Five hoses and cables cross the top of a stacker's inner mast on a sheave 118 mm across, and this part hangs the sheave's stub axle under the mast's top bar. With the datum where the sheave's axis meets the stub's mounting face, the bar's underside is 80 mm up, and its two M10 threads lie 67 mm behind that face, 20 mm to each side of the axis. The lines run on average 54 mm in front of the face, and a keeper plate hangs from the bar above the sheave, so that space is taken. Allow 50 N in each of the ten strands; the stub has a 24.9 mm spigot 8 mm long, and 200 are needed a year.

The fixing must go up and back, away from the keeper, so the shape is an angle. One fold in 8 mm S355 makes it, where two plates would need a weld in a loaded corner.

The strands pull 500 N down, 121 mm ahead of the screws, which is 60 N m. Across the two screw holes 50 mm of the 72 mm width is left, and that section sees about 113 MPa. The upright leg sees about half of that.

The upper leg runs 92 mm back, 25 mm past the screws, to give them a heel to pull against. The 25 mm hole takes the stub's spigot through the full 8 mm, ready for welding. Two 11 mm clearance holes take the M10 screws.

The model, in build123d:

```python
"""Hose bracket. Its origin lies on the sheave's axis, at the face that carries the stub."""

import math
from build123d import *

X = Vector(1, 0, 0)
Z = Vector(0, 0, 1)
SIDES = (-1, 1)
CLEAR = {3: 3.4, 4: 4.5, 5: 5.5, 6: 6.6, 8: 9, 10: 11, 12: 13.5, 16: 17.5, 20: 22}
STUB_PILOT = 25
GUARD_T = 8
INNER_Z = (70, 2770)
SHEAVE_Y = -98
SHEAVE_Z = 2690
HOSE_BRACKET_X = 92
HOSE_BRACKET_SCREWS = [(25, SHEAVE_Y + s * 20) for s in SIDES]


def seat(at, way, across=None):
    """A place at a point, with its z along way."""
    return Location(Plane(Vector(at), x_dir=across, z_dir=way))


def rounded(corners):
    """A face through corners (x, y) or (x, y, radius)."""
    spots, ends = [Vector(*c[:2]) for c in corners], []
    for k, (c, p) in enumerate(zip(corners, spots)):
        if len(c) < 3 or not c[2]:
            ends.append((p, None, p))
            continue
        a, b = (spots[k - 1] - p).normalized(), (spots[(k + 1) % len(spots)] - p).normalized()
        half = math.acos(a.dot(b)) / 2
        ends.append((p + a * (c[2] / math.tan(half)), p + (a + b).normalized() * (c[2] / math.sin(half) - c[2]), p + b * (c[2] / math.tan(half))))
    edges = []
    for (start, middle, end), (following, *_) in zip(ends, ends[1:] + ends[:1]):
        edges += [Edge.make_three_point_arc(start, middle, end)] if middle is not None else []
        edges += [Edge.make_line(end, following)] if (following - end).length > 1e-6 else []
    face = Face(Wire(edges))
    return face if face.normal_at().Z > 0 else -face


def folded(line, t, r):
    """The section of sheet t thick that lies left of a line of corners and is bent with inner radius r."""
    spots = [Vector(*p) for p in line]
    ways = [(b - a).normalized() for a, b in zip(spots, spots[1:])]
    near, far = [], []
    for p, a, b in zip(spots, ways[:1] + ways, ways + ways[-1:]):
        turn, q = a.cross(b).Z, p + Z.cross(a + b) * (t / (1 + a.dot(b)))
        near.append((p.X, p.Y, 0 if abs(turn) < 1e-6 else r + t * (turn > 0)))
        far.append((q.X, q.Y, 0 if abs(turn) < 1e-6 else r + t * (turn < 0)))
    add(rounded(near + far[::-1]))


def post(diameter, places, way, length, mode=Mode.ADD):
    with Locations(*[seat(at, way) for at in places]):
        Cylinder(diameter / 2, length, align=(Align.CENTER, Align.CENTER, Align.MIN), mode=mode)


def drill(diameter, places, way, depth, point=False):
    post(diameter, places, way, depth, Mode.SUBTRACT)
    if point:
        with Locations(*[seat(Vector(at) + way * depth, way) for at in places]):
            Cone(diameter / 2, 0, 0.3 * diameter, align=(Align.CENTER, Align.CENTER, Align.MIN), mode=Mode.SUBTRACT)


top = INNER_Z[1] - SHEAVE_Z
with BuildPart() as bracket:
    with BuildSketch(Plane.XZ.offset(-36)):
        folded([(0, -36), (0, top), (-HOSE_BRACKET_X, top)], GUARD_T, 12)
    extrude(amount=72)
    drill(STUB_PILOT, [(0, 0, 0)], -X, GUARD_T)
    drill(CLEAR[10], [(x - HOSE_BRACKET_X, y - SHEAVE_Y, top) for x, y in HOSE_BRACKET_SCREWS], -Z, GUARD_T)

result = bracket.part
```
